- Holds a covered reel of welding wire upright on a robot's turret.
- Datum: turret axis, at the top of the mounting pad; x left, y back, z up.
- Pad: four M8 threads, 15 deep, at x −18 and 42, y 101 and 123.
- Reel: its axis runs along x at y 196, z 243. Its back plate seats on the plane x −60, facing +x, with three M8 screws on a 50 mm circle, one of them straight above the axis.
- Load: 20 kg, centred at x 10, plus the turret's starts and stops.
- Keep clear: the lower arm sweeps past beyond x −85. On the other side a wire feeder passes the reel's lid with 4.8 mm to spare.
- 1,500 a year, in a dusty welding cell.

One plate with one bend joins a level pad to an upright seat, so there is nothing to weld. I cut it from S235 by laser and fold it on a 10 mm inside radius.

The thickness comes from sag. The reel hangs 74 mm beside the upright: 20 × 9.81 × 0.074 = 14.5 N m. An upright 100 mm wide and 8 mm thick leans 14,500 × 243² / (2 × 210,000 × 4,267) ≈ 0.5 mm at the reel's axis. At 4 mm thick it would lean eight times as far, about 4 mm, and use up nearly all the room to the feeder.

The upright lies between x −60 and −68, which leaves 17 mm to the lower arm's path, 8 of them for the screw heads. The foot runs from the four screws back to the bend. An M8 × 20 screw keeps 12 mm of thread in the pad.

The model, in CadQuery:

```python
"""Spool bracket. The origin is on the turret's axis, 370 mm below the top of the mounting pad."""

import math
import cadquery as cq

CLEAR = {8: 9}


def polar(radius, degrees, about=(0, 0)):
    return about[0] + radius * math.cos(math.radians(degrees)), about[1] + radius * math.sin(math.radians(degrees))


DISH_RIM = 372
SPOOL_FEET = [(42, 123), (-18, 123), (-18, 101), (42, 101)]
SPOOL = (-60, 196, 613)  # inside the arc on which the elbow swings back, between the paths of lower arm and feeder
SPOOL_STAY = 8

low, y = DISH_RIM - 2, SPOOL[1]
radius = 10
edge, high = SPOOL[0] + radius, SPOOL[2] - low
outer = radius + SPOOL_STAY
slant = math.degrees(math.atan2(55, y + 40 - 150))  # the way the sloping side looks

# The foot
foot = (
    cq.Workplane("XY", origin=(0, 0, low))
    .moveTo(-26, 90)
    .lineTo(50, 90)
    .tangentArcPoint((55, 95), relative=False)
    .lineTo(55, 150)
    .tangentArcPoint(polar(10, slant, (45, 150)), relative=False)
    .lineTo(*polar(10, slant, (-10, y + 40)))
    .tangentArcPoint((-10, y + 50), relative=False)
    .lineTo(edge, y + 50)
    .lineTo(edge, y - 50)
    .lineTo(-31, 140)
    .lineTo(-31, 95)
    .tangentArcPoint((-26, 90), relative=False)
    .close()
    .pushPoints(SPOOL_FEET)
    .circle(CLEAR[8] / 2)
    .extrude(SPOOL_STAY)
)

# The bend
bend = (
    cq.Workplane("YZ", origin=(edge, 0, 0))
    .moveTo(y, low + SPOOL_STAY / 2)
    .rect(100, SPOOL_STAY)
    .revolve(90, (y - 50, low + outer), (y + 50, low + outer))
)

# The flange that carries the spindle
flange = (
    cq.Workplane("YZ", origin=SPOOL)
    .polyline([(-50, outer - high), (50, outer - high), (50, 20), (30, 45), (-30, 45), (-50, 20)])
    .close()
    .polarArray(25, 90, 360, 3)
    .circle(CLEAR[8] / 2)
    .extrude(-SPOOL_STAY)
)

result = foot.union(bend).union(flange)
```
